The main brush of a robot vacuum cleaner is a roller that carries bristles and rubber blades. This is its body.

Datum: the roller's axis, with x measured from the robot's middle toward the driven end, in mm.

- Idle end: a plug closes the roller at x −70. Its spigot is 14.1 across and 3 long, and its shoulder is 23 across.
- Driven end: a socket 5.2 square, from x 80.3 to 85.5.
- A felt ring, 18.6 across with a bore of 10.4 and 3 thick, turns with the roller and rubs on a fixed face at x 80.3.
- Bristle tufts: 2.4 across and 12 long, tips at radius 20.5. They must sweep the whole width between x −64 and 66.
- Blades: 67 × 10 × 1.5, tips at radius 19.8.
- The trough round it has a radius of 21.3.
- 1,400 rpm; 0.03 N m running, 0.13 N m stalled.
- Wet hair and grit. 300,000 a year.

One ABS moulding combines tube, ribs and drive peg. A long side core makes it hollow. The bore tapers from 14 to about 11 mm so that this core draws, and its wide end takes the plug.

Tufts and blades alternate every quarter turn. Each bristle row stands in a solid rib of 12.4 mm radius, with 16 holes drilled 4 mm deep after moulding. At least 1.4 mm of plastic is left under them, so dirt can't enter the bore. The pitch is 8.4 mm and the two rows are offset by half of it, so the spread tips leave no unswept stripe. Both rows are chevrons, which spreads the bristles' contact over the turn.

The blades are glued into slots 2.8 mm deep, set 6° askew.

The peg is 5 mm square. Stalled, it carries 130/(0.208 × 5³) = 5 MPa. A 10.8 mm journal beside it holds the felt against a shoulder.

The model, in CadQuery:

```python
"""Roller core."""

import math
import cadquery as cq

DRAFT = 1
CORE_R = 9.5
CORE_X, CORE_BORE, PEG_X, PEG = (-70, 74.5), (14, 11.4), (79.5, 85), 5
BLADE_X, BLADE_L, BLADE_T, BLADE_SKEW, BLADE_FOOT = (-34, 36), 67, 1.5, 6, 9.5
ROLLER_TUFTS, ROLLER_TUFT_PITCH, ROLLER_TUFT_D, ROLLER_TUFT_TWIST = 16, 8.4, 2.4, 10
TUFT_RIB_R, TUFT_DEPTH = 12.4, 4  # the tufts are anchored in blind holes in two ribs
FELT_T = 3
FELT_SQUEEZE = 0.3
BELT_X = 82.3
BELT_BOSS = 2
DRIVE_FELT_X = BELT_X - BELT_BOSS + FELT_SQUEEZE - FELT_T  # the shoulder behind the felt; the fixed face at BELT_X - BELT_BOSS squeezes the felt against it
SIDES = -1, 1


def placed(part, places):
    """Copies of the part at the places."""
    return cq.Workplane("XY").pushPoints(places).eachpoint(lambda place: part.val().moved(place))


def blade_places():
    """Two chevrons of rubber blades, on opposite sides of the core."""
    return [
        cq.Location((0, 0, 0), (1, 0, 0), turn) * cq.Location((x, 0, 0), (0, 0, 1), s * BLADE_SKEW)
        for turn in (0, 180)
        for s, x in zip(SIDES, BLADE_X)
    ]


def tuft_rows():
    """The two rows lie opposite, and half a pitch apart along the core, so that they sweep its whole width."""
    return [cq.Location((1 + s * ROLLER_TUFT_PITCH / 4, 0, 0), (1, 0, 0), 180 + s * 90) for s in SIDES]


def roller_tuft_places():
    """Two chevrons of bristle tufts between the blades; each place's z points outward."""
    middle = (ROLLER_TUFTS - 1) / 2
    return [
        row * cq.Location(
            ((k - middle) * ROLLER_TUFT_PITCH, 0, 0),
            (1, 0, 0),
            ROLLER_TUFT_TWIST * (1 - 2 * abs(k - middle) / middle),
        )
        for row in tuft_rows()
        for k in range(ROLLER_TUFTS)
    ]


def tuft_rib():
    """A chevron of solid plastic under one row."""
    half, edge = (ROLLER_TUFTS - 1) * ROLLER_TUFT_PITCH / 2, ROLLER_TUFT_D / 2 + 1
    side = TUFT_RIB_R * math.sin(math.radians(ROLLER_TUFT_TWIST)) - 0.3
    right = [(0, -side - edge), (half + edge, side - edge), (half + edge, side + edge), (0, edge - side)]
    rib = cq.Workplane("XY").polyline(right + [(-x, y) for x, y in right[2:0:-1]]).close().extrude(TUFT_RIB_R)
    return rib.intersect(along_x([
        (-half - edge, 0),
        (-half - edge + 0.4, TUFT_RIB_R),
        (half + edge - 0.4, TUFT_RIB_R),
        (half + edge, 0),
    ]))


def along_x(points):
    """Revolves an outline of (x, radius) about x."""
    return cq.Workplane("XY").polyline(points).close().revolve(360, (0, 0, 0), (1, 0, 0))


def core_bore():
    a, b = CORE_X
    return along_x([
        (a - 1, 0),
        (a - 1, CORE_BORE[0] / 2),
        (a + 3, CORE_BORE[0] / 2),
        (b + 0.8, CORE_BORE[1] / 2 - 0.1),
        (b + 0.8, 3.6),
        (PEG_X[0] - 2, 3.5),
        (PEG_X[0] - 2, 1.1),
        (PEG_X[1] - 1.5, 1),
        (PEG_X[1] - 1.5, 0),
    ])


def roller_core_blank():
    a, b = CORE_X
    core = along_x([
        (a, 0),
        (a, CORE_R),
        (b - 2, CORE_R),
        (b - 1.8, 11.5),
        (b - 0.2, 11.5),
        (b, 9),
        (DRIVE_FELT_X - 0.1, 9),
        (DRIVE_FELT_X, 5.4),
        (PEG_X[0] - 0.1, 5.4),
        (PEG_X[0], 0),
    ])
    peg = (
        cq.Workplane("YZ", origin=(PEG_X[0] - 1, 0, 0))
        .polygon(4, PEG * math.sqrt(2))
        .extrude(PEG_X[1] - PEG_X[0] + 1)
        .faces(">X")
        .edges()
        .chamfer(0.6)
    )
    holder = (
        cq.Workplane("XY", origin=(0, 0, 5))
        .rect(BLADE_L + 2.4, 4.2)
        .extrude(BLADE_FOOT + 2.8 - 5, taper=DRAFT)
    )
    slot = cq.Workplane("XY", origin=(0, 0, BLADE_FOOT)).rect(BLADE_L, BLADE_T).extrude(14 - BLADE_FOOT)
    return (
        core.union(placed(tuft_rib(), tuft_rows()))
        .union(peg)
        .union(placed(holder, blade_places()))
        .cut(placed(slot, blade_places()))
        .cut(core_bore())
    )


tuft_hole = cq.Workplane("XY", origin=(0, 0, TUFT_RIB_R - TUFT_DEPTH)).circle(ROLLER_TUFT_D / 2).extrude(7)

result = roller_core_blank().cut(placed(tuft_hole, roller_tuft_places()))
```
